The powder feeder of a tablet press is driven from a motor in the roof, and must uncouple by hand when it is taken out. A sliding sleeve does the uncoupling. Your part is the shaft between motor and sleeve. We need 40 a year.

Heights count from the sleeve's foot in its driving position.

- **Feeder's input shaft:** top at 13 mm.
- **Sleeve:** up to 38 mm its bore is 12 mm with two flats 9 mm apart; from there to 84 mm it is 20 mm. It lifts 23 mm. An M4 screw in it, at 31 mm, points inward to 3.8 mm from the axis and must limit the travel.
- **Spring:** 17 mm outside, 14.6 inside. It stands on the step at 38 mm, needs 43 mm of length, and pushes the sleeve down.
- **Flexible coupling:** lower end at 363 mm, bore 15, grip 24 mm, key 5 x 5 x 16. It alone carries the shaft, and lets it lean.

Torque is 9 N m, with peaks of 14, at 108 rpm. The shaft hangs above open product and is wiped down.

The shaft is turned from 304, since it hangs over the product, and has three diameters.

The lower end is 11.95 mm across and begins at 23 mm, level with the lifted sleeve's foot, so nothing hangs in the feeder's way. Its flats run up to 63 mm; the raised sleeve needs them to 61. They are 8.85 mm apart, which leaves 0.15 mm of play for sliding. A slot 5 mm wide takes the sleeve's screw and ends its lift after 23 mm. The flats' edges, 4 mm from the middle, touch only after a turn of 0.075/4 = 0.019 rad; at the shaft's surface, 6 mm out, that moves the screw 0.11 mm, and the slot leaves it 0.5. A close slot of 4.1 mm would leave it only 0.05. The M4 screw would then drive the sleeve in place of one flat edge, with 14,000/(6 + 4) = 1,400 N at the peak, and dent the slot that it must slide in.

At 81 mm the shaft steps up to 19.9 mm. The step carries the spring, and the thicker length guides the sleeve's 20 mm bore. The top, 14.98 mm across and 24 long, fits the coupling and has a key seat.

The flats are the weakest place. Counting only the 8.85 mm circle that fits between them and beside the slot, 14 N m gives 16 × 14,000/(π × 8.85³) = 103 MPa in shear. 304 yields at about 120, and the rated 9 N m gives 66.

The model, in OpenSCAD:

```openscad
// Drive shaft. Hangs in the flexible coupling; z = 0 is the foot of the driver that slides on its lower end.

$fn = 96;

HEAD_SEAT_Z = 1700;
TABLE_Z = 1190;
SHAFT_FLATS = 9;
DRIVER_Z = 90;
FEEDER_SHAFT_D = 12;
FEED_MOTOR_SHAFT_D = 15;
DRIVE_SHAFT_D = 20;
DRIVER_PLAY = 0.15;  // across the flats that the driver slides on
DRIVER_GRIP = 13;
DRIVER_LIFT = 23;
DRIVER_FLOOR = 38;
DRIVER_SCREW_Z = 31;
DRIVER_SPRING = [1.2, 17, 43];  // wire, outside, fitted length
FLEX_COUPLING = [40, 56];  // under the feeder motor
FLEX_GRIP = 24;
FLEX_DROP = 14;
KEY_SEAT = [5, 3];  // DIN 6885 for the 15 mm end: width, depth in shaft
STUB_KEY = [5, 5, 16];
SLIP = 0.02;
RUN = 0.05;
LEAD = 1;    // lead-in at both ends
EDGE = 0.5;  // chamfer on the edges of the thick step
eps = 0.01;

FLEX_Z = HEAD_SEAT_Z - FLEX_DROP - FLEX_COUPLING[1] - (TABLE_Z + DRIVER_Z - DRIVER_GRIP);
shoulder = DRIVER_FLOOR + DRIVER_SPRING[2];

// A stepped round with a lead-in at both ends
module shaft() {
    low_r = (FEEDER_SHAFT_D - RUN) / 2;
    mid_r = (DRIVE_SHAFT_D - 0.1) / 2;
    top_r = (FEED_MOTOR_SHAFT_D - SLIP) / 2;
    end = FLEX_Z + FLEX_GRIP;

    rotate_extrude()
        polygon([
            [0, DRIVER_LIFT],
            [low_r - LEAD, DRIVER_LIFT],
            [low_r, DRIVER_LIFT + LEAD],
            [low_r, shoulder],
            [mid_r - EDGE, shoulder],
            [mid_r, shoulder + EDGE],
            [mid_r, FLEX_Z - EDGE],
            [mid_r - EDGE, FLEX_Z],
            [top_r, FLEX_Z],
            [top_r, end - LEAD],
            [top_r - LEAD, end],
            [0, end]
        ]);
}

// A slot along z, centred on height z, cut along x from start to end
module slot(length, width, start, end, z) {
    translate([start, 0, z])
        rotate([90, 0, 90])
            linear_extrude(end - start)
                hull()
                    for (side = [-1, 1])
                        translate([0, side * (length - width) / 2])
                            circle(d = width);
}

module key_seat(d, length, z) {
    slot(length, KEY_SEAT[0], d / 2 - KEY_SEAT[1], d / 2 + 1, z);
}

module shaft_flats(start, end, play) {
    for (side = [-1, 1])
        translate([0, side * ((SHAFT_FLATS - play) / 2 + 2), (start - eps + end) / 2])
            cube([FEEDER_SHAFT_D + 2, 4, end - start + eps], center = true);
}

difference() {
    shaft();
    shaft_flats(DRIVER_LIFT, DRIVER_FLOOR + DRIVER_LIFT + 2, DRIVER_PLAY);
    slot(DRIVER_LIFT + 4.6, 5, 3.5, 7, DRIVER_SCREW_Z + DRIVER_LIFT / 2 - 0.25);  // wide enough that the flats take the torque, not the M4 screw
    key_seat(FEED_MOTOR_SHAFT_D, STUB_KEY[2], FLEX_Z + FLEX_GRIP / 2);
}
```
